Central deck of a small racing quadcopter. Datum: midway between the motors, nose toward -y, mm.
- Four arms are clamped beneath by M2 screws from below at (±19.6, -20.7), (±8, -23.5), (±19, 26.8), (±9, 24.5). Changing an arm may need only one key, from below.
- 2 mm dowels locate the arms at (±17, -25.6), (±6.4, -19.8), (±15, 28.2), (±6.3, 21.8). A crash puts 220 N sideways on one.
- Four M2-tapped posts, 4 mm across, stand at (±12.25, -37.3) and (±9.75, 56.5).
- Board stack: M2 screws from below, 20 x 20 mm, centred on (0, 3). The lowest board, the speed controller, runs hot, 3 mm above the deck.
- An 8 mm capacitor lies on the centreline near y 35 and is tied down with a 2.5 mm cable tie.
- A 17 x 11 mm receiver is taped down at (0, 49). Its dipole antenna lies ahead of the nose, with a stem on the centreline that reaches back to y -37 at the deck's height. The coax runs beneath the deck, and its 2.8 mm plug comes up beside the capacitor.
- The whole craft must stay light.
- 500 a year.

The deck has to hold its own nuts, so that one key is enough, and dowels that take crash shear. I mill it from 1.5 mm 7075-T6. Metal grips a knurled press nut: twelve 3.0 mm holes take the nuts for the arms and the stack. The dowel holes are reamed to 2.03 mm, a slip fit, so the dowels are fixed in them with retaining compound. 220 N on one gives 220 / (2 x 1.5) = 73 MPa of bearing pressure.

The outline widens to 47.2 mm only where the arms are clamped and narrows to 26 mm beside the stack. A window 45.5 mm long and up to 14.6 mm wide lets air at the hot board and saves mass. It leaves a 5.7 mm strip each side, of which 2.7 mm remains at a stack hole. That is the plate's weakest place in twist.

Two 4.4 x 12 mm windows start right at the capacitor's flanks, so the tie can pass straight down and round. Post holes are plain 2.2 mm clearance.

The model, in CadQuery:

```python
"""Main plate."""

import cadquery as cq

M2_CLEAR = 2.2
PRESS_HOLE = 3
DOWEL_FIT = 2.03
PLATE_T = 1.5
FRONT_POST, REAR_POST = (12.25, -37.3), (9.75, 56.5)
WAIST, EAR = 12.25, 15  # half widths
NOSE_Y, NOTCH_Y, TAIL_Y = -40, -35.8, 59.3
FRONT_ARM_SCREWS = [(19.6, -20.7), (8, -23.5)]
REAR_ARM_SCREWS = [(19, 26.8), (9, 24.5)]
DOWELS_FRONT, DOWELS_REAR = [(17, -25.6), (6.4, -19.8)], [(15, 28.2), (6.3, 21.8)]  # two locate each arm, and take the shear of a knock
NOSE = [(5, NOTCH_Y, 1.5), (10, NOSE_Y, 1.5), (EAR, NOSE_Y, 1.5), (EAR, -33.7, 1.5), (WAIST, -31.5, 1.3)]  # outlines are x, y, corner radius
MAIN_OUTLINE = [*NOSE[:3], (EAR, -31, 2), (23.6, -23, 2), (23.6, -17.8, 2), (17.5, -16.6, 3), (13, -13, 3), (13, 19.5, 3), (22.5, 23.8, 2), (22.5, 30, 2), (16, 30.8, 3),
                (WAIST, 33.5, 3), (WAIST, TAIL_Y, 1.5), (7.3, TAIL_Y, 1.5), (4.5, 55, 1.5)]
NOSE_SLOT_Y = -28.4
DECK_WINDOW = [(3.5, -22, 2), (3.5, -17.4, 1.5), (7.3, -14.5, 3), (7.3, 17.5, 3), (3.5, 19.5, 1.5), (3.5, 23.5, 2)]  # lets air at the speed controller
TIE_WINDOW_Y, TIE_WINDOW = 37, (4.4, 12, 1.5)  # beside the capacitor, for its cable tie and the dipole's plug
TAIL_WINDOW = (16, 5, 2)  # under the receiver
SLOT_W = 2
TIE_SLOT_L = 10.5
STACK_Y = 3
STACK_PITCH = 20
CAPACITOR_D = 8
RECEIVER_Y = 49
SIDES = (1, -1)


def both_sides(points):
    return [(side * x, y) for x, y in points for side in SIDES]


def square(pitch, y=0):
    return both_sides([(pitch / 2, y - pitch / 2), (pitch / 2, y + pitch / 2)])


def outline(corners):
    """A plate through corners (x, y, radius)."""
    points = [corner[:2] for corner in corners]
    sketch = cq.Sketch().polygon([*points, points[0]])
    for x, y, radius in corners:
        sketch = sketch.reset().vertices(cq.selectors.NearestToPointSelector((x, y, 0))).fillet(radius)
    return cq.Workplane("XY").placeSketch(sketch.reset()).extrude(PLATE_T)


def symmetric(half):
    return outline([*half, *[(-x, y, radius) for x, y, radius in reversed(half)]])


def windows(spots, width, height, radius):
    """Rounded rectangles centred on the spots, as thick as the plate."""
    return cq.Workplane("XY").pushPoints(spots).rect(width, height).extrude(PLATE_T).edges("|Z").fillet(radius)


POSTS = both_sides([FRONT_POST, REAR_POST])
ARM_SCREWS = both_sides(FRONT_ARM_SCREWS + REAR_ARM_SCREWS)
STACK_SCREWS = square(STACK_PITCH, STACK_Y)
DOWELS = both_sides(DOWELS_FRONT + DOWELS_REAR)
TIE_WINDOW_X = (CAPACITOR_D + TIE_WINDOW[0]) / 2

plate = (
    symmetric(MAIN_OUTLINE)
    .cut(symmetric(DECK_WINDOW))
    .cut(windows(both_sides([(TIE_WINDOW_X, TIE_WINDOW_Y)]), *TIE_WINDOW))
    .cut(windows([(0, RECEIVER_Y)], *TAIL_WINDOW))
    .pushPoints([(0, NOSE_SLOT_Y)])
    .slot2D(TIE_SLOT_L, SLOT_W)
    .cutBlind(PLATE_T)
)
for spots, d in ((POSTS, M2_CLEAR), (ARM_SCREWS + STACK_SCREWS, PRESS_HOLE), (DOWELS, DOWEL_FIT)):
    plate = plate.pushPoints(spots).circle(d / 2).cutBlind(PLATE_T)

result = plate
```
